- Job: stands under each front leg of a wheeled log splitter, stops it sliding, and covers the cut end of the tube.
- Leg: round steel tube, 38 mm outside, cut square. Its centreline leans 18.7° from vertical.
- Datum is the centre of the tube's end, which must sit about 11 mm above level ground.
- An 8 mm cross-hole in the tube, centred 64 mm up from the end, has to stay open.
- Load: up to 250 N standing, plus knocks when the machine is set down.
- Surroundings: grass, concrete, rain, and drips of hydraulic oil.
- Fitted by hand. Two per machine, 60,000 a year.

Oil drips settle the material: NBR rubber, pressed in a mould that parts at the mouth.

The foot is a cup that grips by stretch alone. Its bore is 37 mm for a 38 mm tube, and twelve ribs stand another 0.5 mm inward. The ribs stop 6 mm short of the mouth, so the tube enters before they bite. The cup is 52 mm deep, which ends 8 mm below the edge of the cross-hole. Its wall is 4 mm.

A square-ended foot would stand on one edge, because the leg leans. I cut the sole at 18.7° to the tube, so it lies flat on the ground. That leaves 11.9 mm of rubber under the tube's centre, measured along the leg, and still almost 6 mm at the thin side of the bore. A 3 mm radius runs round the sole's edge.

CAD program (CadQuery, mm):

```python
"""Foot. A sleeve that grips the leg's end with its ribs, and a sole that lies flat on the floor."""

import cadquery as cq
from math import cos, radians, sqrt

TUBE_D = 38
SOCKET_Z = 269
LEG_RAKE = 18
LEG_SPLAY = 5
LEG_L = 272
FOOT_D, FOOT_DEPTH = 45, 52

upright, r = cos(radians(LEG_RAKE)) * cos(radians(LEG_SPLAY)), TUBE_D / 2 - 0.5

sleeve = (
    cq.Workplane("XY", origin=(0, 0, -30))
    .circle(FOOT_D / 2)
    .extrude(FOOT_DEPTH + 30)
    .cut(cq.Workplane("XY").circle(r).extrude(FOOT_DEPTH))
)
ribs = cq.Workplane("XY").polarArray(r + 1, 0, 360, 12).circle(1.5).extrude(FOOT_DEPTH - 6)

floor = cq.Plane(
    origin=(0, 0, LEG_L - SOCKET_Z / upright),
    xDir=(0, 1, 0),
    normal=(sqrt(1 - upright ** 2), 0, upright),
)
below_floor = cq.Workplane(floor).rect(4 * FOOT_D, 4 * FOOT_D).extrude(-2 * FOOT_D)

foot = sleeve.union(ribs).cut(below_floor).faces("<Z").edges().fillet(3)

result = foot
```
